Design the floor of a drone's front bay. It carries either a sensor case or a battery, strapped down by crews who swap them daily.

Datum: rear face of the nose bulkhead, on the centre line, at the floor's top; x aft.
- Bulkhead: 3 thick, with a slot 30 wide for the floor.
- Two lengthwise girders, 3 thick, centred 39.6 each side, support it from x 39 to 369. Their tops are 3 below the datum.
- Shell's inner half width: 52 at x 0, 84 at x 89, wider behind.
- A sliding tray starts at x 374.
- Battery: 170 long, 120 wide, 2.7 kg, centred at x 109.
- Case: 150 long, 110 wide, 5 kg, centred at x 234.
- Straps are 20 wide and can't cross under the girders.

The case presses with 125 N at 2.5 g. One per aircraft, 100 a year.

A flat plate with many openings: 3 mm birch plywood, laser-cut. It glues to the girders and fills the bulkhead's slot with a 30 mm tab.

The front follows the shell; behind x 89 the sides run straight, 165 mm apart. Four openings, 66 × 52, save mass and leave 19 mm webs between them. If two webs carried the case's 125 N evenly over the 76 mm between the girders, they would see 21 MPa. Thin birch plywood bears that along its face grain but not across it, so the face grain must run across the floor, from side to side. In practice the case also rests over the girders.

Straps can't pass below, so each side has slots in pairs, 45.5 and 59.5 mm from the middle. A strap lies on the floor under the load, dips through the inner slot, rounds the rail between them and comes up beside the load. The battery has two straps, 100 mm apart. Three more places follow, 50 apart: two cross the case and the third lies at its rear edge.

The model, in CadQuery:

```python
"""Payload floor. The brief's datum lies at x = 161, z = 1.5; z = 0 is the middle of the plate."""

import math
import cadquery as cq

POD_WALL = 1.2
BOND = 0.12
POD_LINING = POD_WALL + BOND
PLY = 3
FIT = 0.1  # play of a bonded slot or hole, each side
POD_TIP, FIREWALL_X = 103, 1062
POD_ROWS = [
    (POD_TIP, 0, 292, 292, 2, 2, 0, 292), (122, 42, 335, 249, 2, 2.2, 0, 294), (165, 70, 376, 223, 2.2, 2.6, 0, 297), (230, 94, 411, 214, 2.3, 2.8, 0, 302),
    (320, 113, 431, 214, 2.3, 3, 0, 308), (410, 121, 434, 214, 2.1, 3.2, 0, 312), (520, 122, 426, 214, 2, 3.3, 0, 315), (595, 122, 424, 214, 2.1, 3.3, 0, 317),
    (645, 122, 424, 214, 2.5, 3.3, 5, 319), (695, 122, 435, 214, 6.5, 3.3, 14, 320), (752, 122, 450, 214, 12, 3.3, 16, 320), (960, 119, 448, 214, 9, 3.3, 32, 320),
    (FIREWALL_X, 114, 448, 215, 9, 3.3, 26, 320)]
CROWN = 1.5  # degrees by which flat tops and the belly fall off from the seam
NOSE_FORMER = 159.5
FLOOR_Z = 245
FLOOR_HALF = 91
FLOOR_END = 530
TAB = 30
LIFT_PACK, LIFT_PACK_X = (170, 120, 60), 270  # without payload, the centre of gravity lies at 33% of the mean chord
PAYLOAD_X = 395
STRAP_W = 20
STRAP_PITCH = 100
STRAP_SLOT_Y = 46
SIDES = (-1, 1)  # left, right


def tan(a):
    return math.tan(math.radians(a))


def row_at(rows, x, tip=None):
    """The row at x, on curves that pass through the given rows and never overshoot them, and close round at a tip."""
    def run(v):
        return v if tip is None else math.copysign(math.sqrt(abs(v - tip)), v - tip)

    us, u = [run(r[0]) for r in rows], run(x)
    k = min(max(sum(v <= u for v in us) - 1, 0), len(rows) - 2)
    h, row = us[k + 1] - us[k], [x]
    t = (u - us[k]) / h
    for i in range(1, len(rows[0])):
        before, here, after = ((rows[j + 1][i] - rows[j][i]) / (us[j + 1] - us[j]) for j in (max(k - 1, 0), k, min(k + 1, len(rows) - 2)))
        p, q = (2 * a * here / (a + here) if a * here > 0 else 0 for a in (before, after))
        row.append((1 + 2 * t) * (1 - t) ** 2 * rows[k][i] + t * (1 - t) ** 2 * h * p + t * t * (3 - 2 * t) * rows[k + 1][i] + t * t * (t - 1) * h * q)
    return row


def lined(rows, x, inset, tip=None):
    row, a, b = (row_at(rows, x + dx, tip) for dx in (0, -0.05, 0.05))
    for i, sense in ((1, -1), (2, -1), (3, 1)):
        row[i] += sense * inset * math.hypot(1, (b[i] - a[i]) / 0.1)
    return row


def crowned(high, n, y):
    """The height of a quarter section of fullness n, less its fall at y."""
    return high - math.copysign(y * tan(CROWN) * min(max(n - 2.2, 0), 1), high)


def half_width(row, z):
    _, half, top, bottom, n_top, n_bottom, lean, mid = row
    high, n, lean = (top - mid, n_top, lean) if z > mid else (bottom - mid, n_bottom, 0)
    low, wide = 0, half
    for _ in range(30):
        y = (low + wide) / 2
        r = (z - mid) / crowned(high, n, y)
        low, wide = (y, wide) if y < (half - lean * r * r) * max(1 - r**n, 0) ** (1 / n) else (low, y)
    return low


def steps(a, b, step):
    count = round(abs(b - a) / step)
    return [a + (b - a) * k / count for k in range(count + 1)]


def pod_row(x):
    return lined(POD_ROWS, x, POD_LINING, POD_TIP)


def box_at(x0, x1, y0, y1):
    """A piece of the plate, by its edges."""
    return cq.Workplane("XY", origin=((x0 + x1) / 2, (y0 + y1) / 2, 0)).box(x1 - x0, y1 - y0, PLY)


FLOOR_UNDER = FLOOR_Z - PLY
LIFT_STRAPS = [LIFT_PACK_X + side * STRAP_PITCH / 2 for side in SIDES]
PAYLOAD_STRAPS = [PAYLOAD_X + x for x in (-25, 25, 75)]

nose = [(x, min(half_width(pod_row(x), FLOOR_UNDER), FLOOR_HALF + 1)) for x in steps(NOSE_FORMER + PLY / 2 + FIT, 250, 11)]
other_side = [(x, -y) for x, y in nose[::-1]]
knots = list(range(len(nose)))

floor = (
    cq.Workplane("XY", origin=(0, 0, -PLY / 2))
    .spline(nose, parameters=knots)
    .lineTo(*other_side[0])
    .spline(other_side, parameters=knots)
    .close()
    .extrude(PLY)
    .union(box_at(nose[-1][0] - 1, FLOOR_END, -nose[-1][1] + 0.5, nose[-1][1] - 0.5))
    .union(box_at(NOSE_FORMER - PLY / 2, NOSE_FORMER + 5, -TAB / 2, TAB / 2))
)

windows = (
    cq.Workplane("XY")
    .pushPoints([(x + 33, 0) for x in range(185, 480, 85)])
    .box(66, 52, PLY)
    .edges("|Z")
    .fillet(12)
)

# each slot runs from 0.5 inside its strap line to 3 outside it
strap_slots = (
    cq.Workplane("XY")
    .pushPoints([
        (x, side * (y + 1.25))
        for x in LIFT_STRAPS + PAYLOAD_STRAPS
        for y in (STRAP_SLOT_Y, LIFT_PACK[1] / 2)
        for side in SIDES
    ])
    .box(STRAP_W + 2, 3.5, PLY)
)

result = floor.cut(windows).cut(strap_slots)
```
